- This piston feeds oil to the chamber behind a relief valve's main poppet, rises when the pilot ball opens, then holds the ball up.
- Datum: floor of the poppet's 8.5 pocket, where the piston rests. Heights run up.
- Poppet: 3 mm honed bore from −0.5 down to −10; above it a chamfer opens to 4 mm at the floor and clears the root under the piston's head.
- Pilot seat: 3 mm honed orifice from +12.1 to +17.55; pocket floor at +11.5 with a 4.2 throat.
- Pilot ball: lowest point at +17.46.
- Main spring: 7.5 outside, 6.5 inside, 10 long when fitted, up to 3.6 N, standing on the piston and bearing on the pocket floor.
- Motion: meets the ball after 2.6, shuts the feed after 2.75 in the poppet, stops on the pocket floor after 4. The throat must stay open there.
- Pilot oil passes the orifice through about 0.26 mm².
- 289 bar at the lower end; 10,000 needed yearly.

Two honed bores guide one slender piece, so stem and land are ground in line on hardened 100Cr6. The stem is 2.985, with 0.015 of play. The land is 2.97 and 1.5 long. Nearly equal areas keep the chamber's pressure from pulling the piston on.

The heights follow from the motion:
- pin end at 17.46 − 2.6 = 14.86
- stop step at 11.5 − 4 = 7.5
- lower edge of the feed groove at −12.75

The groove is turned all round, so its edge meters evenly. Two slots, 1.4 between their floors, carry the oil up and out under the head.

Two flats, 2.7 across the land, pass the pilot oil. They run on as notches in the step, so it cannot close the throat. The 6 mm step centres the spring. At full lift the land ends 0.3 below the orifice's upper end.

The model, in OpenSCAD:

```openscad
// Sensing piston.

$fn = 96;

EDGE = 0.3;  // broken edges
FINE_EDGE = 0.15;  // fine ones round faces that bear
ROOT_R = 0.5;  // inside corners of hardened pieces
// run-out for the grinding wheel
UNDERCUT = 0.1;
UNDERCUT_FLAT = 0.8;
UNDERCUT_W = 1.4;
CAGE_L = 30.5;
INLET_D = 10.5;
SEAT_Z = 6.3;
LAP_PLAY = 0.015;  // of poppet and piston
POPPET_TIP_D = 9.5;
POPPET_FLOOR = 10;
STEM_D = 3;
STEM_L = 14.5;
PISTON_HEAD_D = 7.5;
PISTON_HEAD_T = 1.5;
STEP_D = 6;
PIN_D = 2;
// a land guides the pin in the orifice, and stops short of the ball's seat
LAND_PLAY = 0.03;
LAND_L = 1.5;
PIN_TIP_L = 1.6;
// two slots, which run on under the head
SLOT_W = 1.5;
SLOT_AF = 1.4;
SLOT_RISE = 0.8;
COVE_W = 1.3;  // half-round groove that feeds the slots; its lower edge meters all round
NOTCH_AF = 2.7;  // two flats on the land pass the pilot oil; they run on as notches, so that the step cannot shut the throat
// lifts at which the pin meets the ball and the step stops
BALL_GAP = 2.6;
STROKE = 4;
SLOT_LAP = BALL_GAP + 0.15;  // the feed shuts only once the pin holds the ball, so the poppet follows from no lift
FLANGE_T = 1.5;
REGISTER_H = 1.5;
BOSS_H = 0.2;
ORIFICE_D = STEM_D;  // equal areas, so that a falling chamber pressure does not pull the piston on
BALL_SEAT_D = 3.4;
PLUG_FLOOR = -3.2;
BALL_D = 7;
POPPET_Z = SEAT_Z - (INLET_D - POPPET_TIP_D) / 2;
PISTON_Z = POPPET_Z + POPPET_FLOOR;
PLUG_Z = CAGE_L + PLUG_FLOOR;
SEAT_TOP = FLANGE_T + REGISTER_H + BOSS_H;  // of the pilot seat, above the underside of its flange
BALL_Z = CAGE_L + SEAT_TOP + sqrt(pow(BALL_D, 2) - pow(BALL_SEAT_D, 2)) / 2;
STEP_TOP = PLUG_Z - STROKE - PISTON_Z;
PIN_TOP = BALL_Z - BALL_D / 2 - BALL_GAP - PISTON_Z;
LAND_TO = PIN_TOP - PIN_TIP_L;
COVE_AT = COVE_W / 2 - POPPET_FLOOR - SLOT_LAP;
GROUND_STEM_D = STEM_D - LAP_PLAY;
LAND_D = ORIFICE_D - LAND_PLAY;

// Height of a cone between two diameters, its angle taken from the flat.
function rise(d0, d1, angle = 45) = abs(d1 - d0) / 2 * tan(angle);

// Quarter round of radius r about height z, clockwise from an angle; it meets diameter d.
function root(d, z, r, from) =
    let (n = ceil($fn / 4))
    [for (i = [0 : n]) let (a = from - 90 * i / n)
        [d + 2 * r * (1 + cos(a)), z + r * sin(a)]];

// Inside corners at height z, under a shoulder and on top of one.
function root_under(d, z, r) = root(d, z - r, r, 180);
function root_above(d, z, r) = root(d, z + r, r, 270);

// A ground diameter's run-out, under a shoulder at height 0.
function undercut(d) = [
    [d, -UNDERCUT_W],
    [d - 2 * UNDERCUT, -UNDERCUT_FLAT],
    each root_under(d - 2 * UNDERCUT, 0, ROOT_R)
];

// Outlines are lists of [diameter, height].
LAND_RISE = rise(PIN_D, LAND_D);
PISTON_LOWER = [
    [STEM_D - 2 * EDGE, -STEM_L],
    [GROUND_STEM_D, EDGE - STEM_L],
    each undercut(GROUND_STEM_D),
    [PISTON_HEAD_D, 0]
];
PISTON_UPPER = [
    [PISTON_HEAD_D, PISTON_HEAD_T],
    each root_above(STEP_D, PISTON_HEAD_T, EDGE),
    [STEP_D, STEP_TOP - EDGE],
    [STEP_D - 2 * EDGE, STEP_TOP],
    each root_above(PIN_D, STEP_TOP, ROOT_R),
    [PIN_D, LAND_TO - LAND_L - LAND_RISE],
    [LAND_D, LAND_TO - LAND_L],
    [LAND_D, LAND_TO],
    [PIN_D, LAND_TO + LAND_RISE],
    [PIN_D, PIN_TOP - FINE_EDGE],
    [PIN_D - 2 * FINE_EDGE, PIN_TOP]
];

// An outline's half section, closed on the axis.
module half(outline) {
    polygon([
        [0, outline[0][1]],
        for (p = outline) [p[0] / 2, p[1]],
        [0, outline[len(outline) - 1][1]]
    ]);
}

// Two round-ended slots between heights, their floors af apart.
module slots(af, bottom, top, depth) {
    for (side = [0, 180])
        rotate([0, 0, side])
            translate([af / 2, 0, 0])
                rotate([90, 0, 90])
                    linear_extrude(depth)
                        hull()
                            for (z = [bottom + SLOT_W / 2, top - SLOT_W / 2])
                                translate([0, z])
                                    circle(d = SLOT_W);
}

module piston() {
    difference() {
        rotate_extrude()
            difference() {
                half(concat(PISTON_LOWER, PISTON_UPPER));
                translate([STEM_D / 2, COVE_AT])
                    circle(d = COVE_W);
            }
        slots(SLOT_AF, COVE_AT, SLOT_RISE, PISTON_HEAD_D);
        slots(NOTCH_AF, STEP_TOP - SLOT_RISE, PIN_TOP, STEP_D);
    }
}

piston();
```
